The core of a prosthetic hand joins wrist, fingers and thumb. Datum: wrist axis at the hand's rear face; x to the fingers, y to the back of the hand, z to the thumb's side.

- Wrist shaft: 20 mm nose to x = 16, three radial M3 screws at x = 9. A 9 mm plug sits beyond it; its cable leaves towards +y.
- Stop pin: 4 by 16 mm at y = -20.5, projecting 5 mm rearward; 73 N.
- Finger plate: against y = -12, M3 screws at x = 56 and 66, z = ±14.
- Thumb drive: 3 mm pivot along x at y = -20, z = 10; housing from x = 25.6 to 44, back at y = -0.8, motor face at z = -5. From there its motor, 12 mm along x and 10 mm along y, runs 29 mm towards -z, centred on x = 36, y = -8.8. Its two M2 screws, at x = 32 and 40, y = -19.5, must not carry grip.
- Thumb's lead: 2 mm, to be held close to the pivot's axis on its way to the board.
- Board: underside y = 6, screws at x = 37, z = ±23.5.
- Cover screws: (12, 8, ±19) and (64, -12, ±29).
- A glove lip grips 50 mm at the rear.
- Load: 7 kg at x = 90. 40 a year.

So many seats, facing five ways, would take many set-ups to mill. I print the frame in nylon and ream only the stop pin's and pivot's holes.

A hub 30 mm in diameter surrounds the shaft's nose, in front of a 50 by 3 mm flange for the glove. From it a spine 54 mm wide and 5 mm thick runs to a deck for the finger plate. At the hub's end, x = 20, the load gives 69 N × 0.07 m = 4.8 N m. The plug's 9 mm bore and the cable's slot leave 45 mm of spine: 4800 / (45 × 5² / 6) = 26 MPa, about half of what sintered PA12 bears.

The thumb drive hangs by its pivot between two lugs and rests its back on a low pad, so the grip bypasses its two screws. The deck has threaded inserts, since the finger plate may come off for service. The stop pin stands 11 mm deep in its own boss.

The model, in FreeCAD:

```python
"""Palm frame. Couples to the wrist shaft, and carries palm plate, thumb, board and covers"""

import math
import FreeCAD as App
import Part
from FreeCAD import Vector

FOREARM_LENGTH = 255
THUMB_ROOT = (36, -20, 10)
COLLAR_D = 50
COLLAR_X = (227, 252)
WRIST_STOP_R = 20.5
WRIST_STOP_PIN = (4, 16)
STOP_GROOVE = (5, 2.5)
SHAFT_END = 271
HAND_SCREW_X = 9
HAND_SCREW_ANGLES = (0, 120, 240)
COAX_FLANGE = (9, 3)
WORM_MODULE = 0.7
WORM_PITCH_D = 8.4
WORM_TEETH = 20
WORM_CENTRES = (WORM_PITCH_D + WORM_MODULE * WORM_TEETH) / 2
HOUSING_X = (-14, 11)
HOUSING_WIDTH = 16
HOUSING_CHAMFER = 2.5
HOUSING_TOP = WORM_CENTRES + HOUSING_WIDTH / 2
CHEEK_BOSS = 2.4
MOUNT_Y = 0.5
MOUNT_SPAN = 8
MOUNT_WALL = 3
MOTOR_PLATE_THICK = 1
MOTOR_X = HOUSING_X[0] - MOTOR_PLATE_THICK
MOTOR_SIZE = (12, 10, 29)
PIVOT_D = 3
PALM_DECK_Y, PALM_DECK_X, DECK_SCREWS = -12, (47, 52, 71), ((56, -14), (56, 14), (66, -14), (66, 14))  # the deck's start, the plate's, and the deck's end
PALM_HUB_D = 30
SPINE_Y = (-0.5, 4.5)
SWING_WALL = 6.5
SWING_PIN_X, SWING_LUG_R, THUMB_LEAD_D, LEAD_CLIP_R, LEAD_CLIP_ANGLE = (20, 50), 5.5, 2, 9, 28
BACK_SCREW, PALM_SCREW = (12, 8, 19), (64, PALM_DECK_Y, 29)
HAND_BOARD = {"holes": [(0, -23.5), (0, 23.5)]}
WRIST_BORE = 20
PRESSED = -0.02
CLEARANCE = {1.6: 2, 2: 2.4, 2.5: 2.9, 3: 3.4, 4: 4.5}
X, Y, Z = Vector(1, 0, 0), Vector(0, 1, 0), Vector(0, 0, 1)


def move(x=0, y=0, z=0):
    return App.Placement(Vector(x, y, z), App.Rotation())


def turn(axis, angle):
    return App.Placement(Vector(0, 0, 0), App.Rotation(axis, angle))


def placed(seat, shape):
    return shape.transformed(seat.toMatrix())


ALONG_X = turn(Y, 90)
ALONG_Y = turn(X, -90)
HAND_BOARD_SEAT = move(37, 6, 0) * ALONG_Y
WORM = move(0, WORM_CENTRES, 0) * ALONG_X


def radial(z, radius, angles):
    """Seats round the z axis that look outward."""
    return [turn(Z, a) * move(radius, 0, z) * ALONG_X for a in angles]


def block(x, y, z):
    """A box between two limits on each axis."""
    return Part.makeBox(*(max(v) - min(v) for v in (x, y, z)), Vector(min(x), min(y), min(z)))


def rod(d, z0, z1):
    return Part.makeCylinder(d / 2, abs(z1 - z0), Vector(0, 0, min(z0, z1)))


def stepped(*steps, edge=0.3, bore=False):
    """A turned contour as (diameter, z), from z, diameter, z, diameter ... z. Its outside corners are chamfered, and its smallest steps are tapers."""
    zs, ds, way, points = steps[::2], steps[1::2], -1 if bore else 1, []
    for k, d in enumerate(ds):
        for j, z, inward in ((k - 1, zs[k], 1), (k + 1, zs[k + 1], -1)):
            drop = way * (d - ds[j]) / 2 if 0 <= j < len(ds) else math.inf
            size = edge if drop > edge + 0.25 else min(edge, 0.2)
            corner = [(d, z)] if drop <= 0 or not edge else [(d, z + inward * 2 * edge)] if drop < 0.45 else [(d - 2 * way * size, z), (d, z + inward * size)]
            points += corner[::inward]
    return points


def turned(outside):
    """The half section of a turned piece."""
    section = [*outside, (0, outside[-1][1]), (0, outside[0][1]), outside[0]]
    return Part.Face(Part.makePolygon([Vector(d / 2, 0, z) for d, z in section]))


MOUNT_HOLES = [(MOUNT_Y, side * MOUNT_SPAN / 2) for side in (1, -1)]
DECK_SEATS = [move(x, PALM_DECK_Y, z) * turn(X, 90) for x, z in DECK_SCREWS]
BACK_SEATS = [move(*BACK_SCREW[:2], side * BACK_SCREW[2]) * ALONG_Y for side in (1, -1)]
PALM_SEATS = [move(*PALM_SCREW[:2], side * PALM_SCREW[2]) * turn(X, 90) for side in (1, -1)]
HAND_SEATS = [ALONG_X * seat for seat in radial(HAND_SCREW_X, PALM_HUB_D / 2 - 1, [90 + a for a in HAND_SCREW_ANGLES])]
SWING_DRIVE = move(*THUMB_ROOT) * turn(Y, -90)
STOP_PIN_SEAT, STOP_PIN_OUT = move(0, -WRIST_STOP_R, 0) * ALONG_X, FOREARM_LENGTH - COLLAR_X[1] + STOP_GROOVE[1] - 0.5
STOP_BOSS = WRIST_STOP_PIN[1] - STOP_PIN_OUT
SWING_AXIS = move(0, *THUMB_ROOT[1:]) * ALONG_X
SWING_LUGS = ((SWING_PIN_X[0], THUMB_ROOT[0] - HOUSING_WIDTH / 2 - CHEEK_BOSS - 0.3), (THUMB_ROOT[0] + HOUSING_WIDTH / 2 + 0.3, SWING_PIN_X[1]))
LEAD_CLIP = move(sum(SWING_LUGS[0]) / 2, *THUMB_ROOT[1:]) * turn(X, LEAD_CLIP_ANGLE) * move(z=LEAD_CLIP_R) * ALONG_X

nose, (deck, plate, end), (root_x, root_y, root_z) = SHAFT_END - FOREARM_LENGTH, PALM_DECK_X, THUMB_ROOT
hub = turned(stepped(0, COLLAR_D, 3, PALM_HUB_D, nose + 4, edge=0.5))
part = placed(ALONG_X, hub.revolve(Vector(0, 0, 0), Z, 360))
for piece in (
    block((nose - 2, plate), SPINE_Y, (-27, 27)),
    block((deck, end), (PALM_DECK_Y, SPINE_Y[0] + 0.5), (-24, 24)),
    block((PALM_SCREW[0] - 4, PALM_SCREW[0] + 4), (PALM_DECK_Y, -4), (-PALM_SCREW[2] - 4, PALM_SCREW[2] + 4)),
    block((2, BACK_SCREW[0] + 4), (SPINE_Y[0], BACK_SCREW[1]), (-BACK_SCREW[2] - 3.5, BACK_SCREW[2] + 3.5)),
):
    part = part.fuse(piece).removeSplitter()
part = part.fuse([placed(STOP_PIN_SEAT, rod(8, 0, STOP_BOSS)), block((0, STOP_BOSS), (-WRIST_STOP_R, 0), (-4, 4))]).removeSplitter()
part = part.cut(placed(STOP_PIN_SEAT, rod(WRIST_STOP_PIN[0] + PRESSED, 0, STOP_BOSS)))

# The drive that swings the thumb is screwed to a wall, lies with its back on a pad, and hangs by its pivot between two lugs
back = MOTOR_X
wall = block((back - SWING_WALL, back), (-SWING_LUG_R, HOUSING_TOP + 1), (root_x - SWING_PIN_X[1], root_x - nose))
part = part.fuse(placed(SWING_DRIVE, wall)).removeSplitter()
pad = block(HOUSING_X, (HOUSING_TOP, HOUSING_TOP + 1), (HOUSING_CHAMFER - HOUSING_WIDTH / 2, HOUSING_WIDTH / 2 - HOUSING_CHAMFER))
part = part.fuse(placed(SWING_DRIVE, pad)).removeSplitter()
for lug in SWING_LUGS:
    part = part.fuse([
        placed(SWING_AXIS, rod(2 * SWING_LUG_R, *lug)),
        block(lug, (root_y, SPINE_Y[1]), (root_z + back, root_z + SWING_LUG_R)),
        block(lug, (root_y - SWING_LUG_R, root_y), (root_z + back, root_z)),
    ]).removeSplitter()
part = part.cut(placed(SWING_AXIS, rod(PIVOT_D, *SWING_PIN_X)))

# Clip for the thumb's lead, close to the axis of the swing and in the middle of its travel
part = part.fuse(placed(LEAD_CLIP, block((-2, LEAD_CLIP_R - 3), (-2.4, 2.4), (-2, 2)))).removeSplitter()
part = part.cut([placed(LEAD_CLIP, rod(THUMB_LEAD_D - 0.2, -2, 2)), placed(LEAD_CLIP, block((0, -2), (-0.7, 0.7), (-2, 2)))])
motor = block((-MOTOR_SIZE[0] / 2 - 0.3, MOTOR_SIZE[0] / 2 + 0.3), (-MOTOR_SIZE[1] / 2 - 0.3, MOTOR_SIZE[1] / 2 + 0.3), (back - SWING_WALL - 1, back + 1))
part = part.cut(placed(SWING_DRIVE * WORM, motor))
for y, z in MOUNT_HOLES:
    seat = SWING_DRIVE * move(back, y, z) * ALONG_X
    part = part.cut([placed(seat, hole) for hole in (rod(CLEARANCE[2], 0, -MOUNT_WALL), rod(4.4, -MOUNT_WALL, -SWING_WALL))])

# Socket for the wrist shaft, the seat of the hand's plug, and the way of the cable out of it
socket = turned(stepped(0, WRIST_BORE + 0.2, nose, COAX_FLANGE[0], nose + 16, edge=0.8, bore=True)[:-1])
part = part.cut(placed(ALONG_X, socket.revolve(Vector(0, 0, 0), Z, 360)))
part = part.cut(block((nose, nose + 16), (0, 16), (-3.5, 3.5)))
for seat in HAND_SEATS:
    part = part.cut([placed(seat, rod(CLEARANCE[3], 0, -6)), placed(seat, rod(6.4, 0, 12))])
for x, y in HAND_BOARD["holes"]:
    seat = HAND_BOARD_SEAT * move(x, y)
    part = part.fuse(placed(seat, rod(5.5, 0, -3))).removeSplitter()
    part = part.cut(placed(seat, rod(1.8, 0, -7)))
part = part.cut([placed(seat, rod(4, 0, -7.5)) for seat in DECK_SEATS])
part = part.cut([placed(seat, rod(1.8, 0, -6.5)) for seat in BACK_SEATS + PALM_SEATS])

result = part.removeSplitter()
Part.show(result)
```
